- Hangs a truck's steered drive unit in the chassis. Datum: steering axis (x, y) and the plate's underside (z).
- Below: a slewing ring, 295 outside, with twelve M10 x 40 screws on 270 that reach 15.8 past it. Its inner race, up to 227.5, turns.
- It rests on two walls 19 thick at y = ±181.5, with M12 threads at x = ±115.
- Above: a turning gear from z = 22, whose hub of 202 passes down to the ring. Its stop pin, 12 thick at radius 110, hangs to z = 4 and swings ±90° from -y.
- Steering motor at y = 150, its 20 mm shaft ending at z = 17.5. Four posts with 13 mm spigots and M8 screws: (±62, 150), (±42, 200).
- Cable bracket: M6 at (-28, -160), (22, -160).
- Room: x from -161 to 165.
- Load: 8.8 kN upward.
- 150 a year.

The gear starts at z = 22, and the ring's screws want nearly 16 mm of thread. Plate of 19.05 satisfies both. The load is mild: 4.4 kN on each side, 46.5 mm from bolt circle to wall, over about 297 mm of width, gives 11 MPa.

S355 plate is laser-cut, then milled where position counts. A recess of 295.1, 1 deep, centres the ring. A second of 240, 2.5 deep, keeps the turning race 1.5 mm clear. The bore of 206 passes the gear's hub.

On the -y half the bore widens to 238 for the stop pin. The ends of that way meet the pin 3° past ±90°, so the plate itself is the hard stop.

Bored seats, 13 wide and 4 deep, locate the posts, because they fix the gears' centre distance; threads alone would leave it loose. A hole of 26 clears the motor's shaft end. The edge runs out to y = 218 round the outer posts.

CAD program (CadQuery, mm):

```python
"""Drive plate."""

import math
import cadquery as cq

T19 = 19.05
SIDES = (-1, 1)
BULKHEAD_X = 165
RING_D = 295
RING_PCO = 270
DRIVE_CHEEK_Y = 172
PLATE_BORE = 206
PLATE_RECESSES = [(RING_D + 0.1, 1), (240, 2.5)]
PLATE_SCREWS = [(a * 115, b * (DRIVE_CHEEK_Y + T19 / 2)) for a in SIDES for b in SIDES]
STEER_M = 2.5
STEER_TEETH = 100
PINION_TEETH = 20
SERVO_Y = STEER_M * (STEER_TEETH + PINION_TEETH) / 2
STEER_RANGE, STEER_STOP_R, STEER_STOP_D = 90, 110, 12
SERVO_POSTS = [(s * x, y) for x, y in ((62, 150), (42, 200)) for s in SIDES]
POST_SEAT = (13, 4)  # bored for the posts' spigots, which fix the gears' centre distance: diameter, depth
CLAMP_X = -3
BRACKET_SCREWS = [(CLAMP_X + s * 25, -160) for s in SIDES]


def polar(r, angle):
    return r * math.cos(math.radians(angle)), r * math.sin(math.radians(angle))


side = DRIVE_CHEEK_Y + T19 + 4
plate = (
    cq.Workplane("XY")
    .polyline([
        (-138, -side), (BULKHEAD_X - 6, -side), (BULKHEAD_X - 6, side), (70, side), (56, 218),
        (-56, 218), (-70, side), (-138, side), (-156, 70), (-156, -70),
    ])
    .close()
    .extrude(T19)
    .edges("|Z and (not <X)").fillet(12)
    .edges("|Z and <X").fillet(60)
)

# the way of the stop pin, 3 degrees past the range
end = 3 + math.degrees(math.asin(STEER_STOP_D / 2 / STEER_STOP_R)) + STEER_RANGE - 90
stop = (
    cq.Workplane("XY")
    .polyline([(0, 0), polar(200, end), (0, 200), polar(200, 180 - end)])
    .close()
    .extrude(T19)
)
way = cq.Workplane("XY").circle(STEER_STOP_R + STEER_STOP_D / 2 + 3).extrude(T19).cut(stop)

plate = plate.cut(cq.Workplane("XY").circle(PLATE_BORE / 2).extrude(T19)).cut(way)
for d, depth in PLATE_RECESSES:
    plate = plate.cut(cq.Workplane("XY").circle(d / 2).extrude(depth))

result = (
    plate.faces(">Z").workplane(origin=(0, 0, T19))
    .polarArray(RING_PCO / 2, 15, 360, 12).hole(10)
    .pushPoints(PLATE_SCREWS).hole(13.5)
    .pushPoints(SERVO_POSTS).cboreHole(8, *POST_SEAT)
    .pushPoints(BRACKET_SCREWS).hole(6)
    .pushPoints([(0, SERVO_Y)]).hole(26)
)
```
